The tub that collects a robot vacuum's dirt. The owner lifts it out upward and should see how full it is. Datum: robot centre, X forward, Z from the floor.
- Guides, extended to Z 60, leave X -56.6 to 24.3, Y ±55.9, and lean inward 3 degrees going down. It rests at Z 16.
- Two ribs at X -10 stand in from the sides to Y ±50, up to Z 36. It must fit one way only.
- Air enters from below through 68 x 7.5 at X 8.5, and leaves at the rear through Y ±34, Z 21 to 29. Both meet foam.
- A 0.5 mm silicone flap, holes at (17, ±25), covers the inlet.
- A filter plate 1.8 thick slides in from above, front face at X -34.2. Behind it stands its filter's box, out to Y ±46.9; the filter, 88 wide, ends at X -48.1.
- The lid's gasket starts at Z 58.5. Its catches hook at X -10, Z 47, and thumbs reach behind them.
- A 6 x 3 magnet sits in front at Y -36, Z 39.4, out of the dirt.
- 100 g of dust. 100,000 a year.

Dirt must not fall back out of the inlet when the tub is lifted. I carry the inlet up inside as a chimney to Z 44, and the flap lies on top. It is held by two 2 mm pegs that are staked hot, which saves screws in the dirt.

The tub is a clear grade of ABS with 1.8 mm walls, so the owner sees the fill. The walls lean 3 degrees like the guides, which also frees it from the mould. A slide forms the rear window. The space in front of the filter is about 0.2 L, which 100 g fills to the lid at 0.5 kg/L.

Under each catch I sink a recess, open from below, where a thumb reaches behind the catch. The two ribs enter these recesses. As they lie at X -10 and the tub's middle is at X -16, it cannot go in backward.

Pairs of ribs form the groove for the filter plate. The magnet has a pocket on the outside of the front wall. The rim stops at Z 59, which squeezes the gasket by half a millimetre.

CAD program (CadQuery, mm):

```python
"""Dust bin."""

import math
import cadquery as cq

SIDES = (1, -1)  # left, right
WALL = 1.8  # usual wall
DRAFT = 0.6
COVE = WALL / 2
ROOT = WALL / 4
FLARE = 3  # lean of the tub's walls, the same as the guides'
MAGNET_D = 6
MAGNET_T = 3
BIN_X, BIN_Y, BIN_Z, BIN_R = (-56.2, 24.2), 55.5, (16, 60), 5  # outside, under its lid
GASKET_GAP = 1
BIN_RIM_Z, BIN_EDGE_R = BIN_Z[1] - GASKET_GAP, 2.4
MOUTH_X = 8.5
MOUTH_L = 7.5
MOUTH_W = 68
CHIMNEY_Z, CHIMNEY_LEAN = 44, 1
FLAP_PEGS = [(17, s * 25) for s in SIDES]
FLAP_T = 0.5
FLAP_PEG_D = 2
FLAP_HEAD = (4, 0.6)
WINDOW_Y, WINDOW_Z = 34, (21, 29)
FRAME_X = -36
FILTER_SIZE = (31, 88, 12)
CATCH_X = -10
CATCH_W = 14
CATCH_Z = 47
CATCH_Y = 56.8
THUMB_W = 17
THUMB_Y = 48
BIN_SENSOR_Y, BIN_SENSOR_Z = -36, 39.4


def lean(height, angle=FLARE):
    """How far a wall at that draft moves over a height."""
    return height * math.tan(math.radians(angle))


def oblong(x0, x1, y0, y1, r=0.5):
    return (
        cq.Sketch()
        .push([((x0 + x1) / 2, (y0 + y1) / 2)])
        .rect(abs(x1 - x0), abs(y1 - y0))
        .reset()
        .vertices()
        .fillet(r)
    )


def pull(outline, z0, z1, draft=DRAFT):
    """Extrudes an outline from z0 to z1; it narrows on the way by the draft."""
    return cq.Workplane(origin=(0, 0, z0)).placeSketch(outline).extrude(z1 - z0, taper=draft)


def cup(outline, z0, z1, r, draft=DRAFT):
    """The outside or the hollow of a tub: pulled from its mouth at z0, and rounded at its floor."""
    return pull(outline, z0, z1, draft).faces(">Z" if z1 > z0 else "<Z").edges().fillet(r)


def round_corners(body, r, level):
    """Rounds the inside corners that lie in the given level, and the upright ones."""
    solid = body.solids().val()

    def is_corner(edge):
        start, middle, end = (edge.positionAt(t) for t in (0, 0.5, 1))
        lies = all(abs(p.z - level) < 0.001 for p in (start, middle, end))
        stands = abs(end.z - start.z) > max(0.95 * edge.Length(), WALL)
        pair = edge.ancestors(solid, "Face").Faces()
        if len(pair) != 2 or not (lies or stands):
            return False
        first, second = (face.normalAt(middle) for face in pair)
        if first.cross(second).Length <= 0.5:
            return False
        # the faces meet in a hollow, at 30 degrees or more
        return solid.isInside(middle + (first - second) * 0.05)

    return body.edges().filter(is_corner).fillet(r)


def rib(start, end, thick, z0, z1, draft=DRAFT):
    (x0, y0), (x1, y1) = start, end
    length = math.hypot(x1 - x0, y1 - y0)
    angle = math.degrees(math.atan2(y1 - y0, x1 - x0))
    return (
        cq.Workplane(origin=((x0 + x1) / 2, (y0 + y1) / 2, z0))
        .slot2D(length + thick, thick, angle)
        .extrude(z1 - z0, taper=draft)
    )


def bin_plan(grow=0):
    return oblong(BIN_X[0] - grow, BIN_X[1] + grow, -BIN_Y - grow, BIN_Y + grow, BIN_R + grow)


def chimney_plan(grow=0):
    half_l, half_w = MOUTH_L / 2 + grow, MOUTH_W / 2 + grow
    return oblong(MOUTH_X - half_l, MOUTH_X + half_l, -half_w, half_w, 2 + grow)


def bin_window():
    return (
        cq.Workplane("YZ", origin=(BIN_X[0] - 1, 0, 0))
        .placeSketch(oblong(-WINDOW_Y, WINDOW_Y, *WINDOW_Z, 2))
        .extrude(6, taper=1)
    )


BIN_MAGNET_X = BIN_X[1] - lean(BIN_Z[1] - BIN_SENSOR_Z) - MAGNET_T - 0.1  # its seat


def bin_recesses(grow=0):
    """Open from below: a thumb's room under each catch, and the magnet's pocket, which lies outside the dirt."""
    low, rise = BIN_Z[0], lean(BIN_SENSOR_Z - BIN_Z[0])
    half = MAGNET_D / 2 + 0.6 + rise + grow
    recesses = pull(
        oblong(BIN_MAGNET_X - rise - grow, BIN_X[1] + 8, BIN_SENSOR_Y - half, BIN_SENSOR_Y + half, 1.7 + grow / 2),
        low,
        BIN_SENSOR_Z + MAGNET_D / 2 + 0.1 + 0.8 * grow,
        FLARE,
    )
    for s in SIDES:
        thumb = oblong(
            CATCH_X - THUMB_W / 2 - grow,
            CATCH_X + THUMB_W / 2 + grow,
            s * (THUMB_Y - grow),
            s * (BIN_Y + 8),
            1.7 + grow,
        )
        recesses = recesses.union(cup(thumb, low, CATCH_Z + grow, COVE + grow, 1))
    return recesses


low, rim = BIN_Z
floor, (head_d, head_t) = low + WALL, FLAP_HEAD

tub = (
    pull(bin_plan(), rim, low, FLARE)
    .cut(cup(bin_plan(-WALL), rim, floor, COVE, FLARE))
    .union(pull(chimney_plan(1.5), floor, CHIMNEY_Z, CHIMNEY_LEAN))
)
for s in SIDES:
    # groove for the filter frame; its front rib reaches over the filter's box, so that the frame goes in one way only
    for x, y in ((FRAME_X - 1.1, BIN_Y - 6), (FRAME_X + WALL + 1.1, FILTER_SIZE[1] / 2 + 0.4)):
        tub = tub.union(rib((x, s * y), (x, s * BIN_Y), WALL, floor, rim - 3))
    y = s * (FILTER_SIZE[1] / 2 - 0.5)
    # stands behind the filter's rim
    tub = tub.union(rib((BIN_X[0], y), (FRAME_X - FILTER_SIZE[2] - 1.2, y), WALL, floor, rim - 5))
for x, y in FLAP_PEGS:
    tub = tub.union(rib((MOUTH_X + MOUTH_L / 2, y), (BIN_X[1], y), 3, floor, CHIMNEY_Z))
tub = tub.union(bin_recesses(WALL)).intersect(cup(bin_plan(), rim, low, BIN_EDGE_R, FLARE))
tub = round_corners(tub, ROOT, floor)
tub = tub.cut(pull(chimney_plan(), low, CHIMNEY_Z, CHIMNEY_LEAN))

# two pegs, staked hot over the flap
pegs = cq.Workplane(origin=(0, 0, CHIMNEY_Z)).pushPoints(FLAP_PEGS).circle(FLAP_PEG_D / 2).extrude(FLAP_T)
heads = cq.Workplane(origin=(0, 0, CHIMNEY_Z + FLAP_T)).pushPoints(FLAP_PEGS).circle(head_d / 2).extrude(head_t)
tub = tub.union(pegs).union(heads)

for s in SIDES:  # ledges for the lid's catches
    ledge = oblong(CATCH_X - CATCH_W / 2, CATCH_X + CATCH_W / 2, s * (BIN_Y - 1.2), s * CATCH_Y)
    tub = tub.union(pull(ledge, rim, CATCH_Z))
tub = tub.cut(bin_recesses()).cut(bin_window())

# room for the lid's gasket
result = tub.cut(cq.Workplane(origin=(0, 0, BIN_RIM_Z)).rect(200, 200).extrude(10))
```
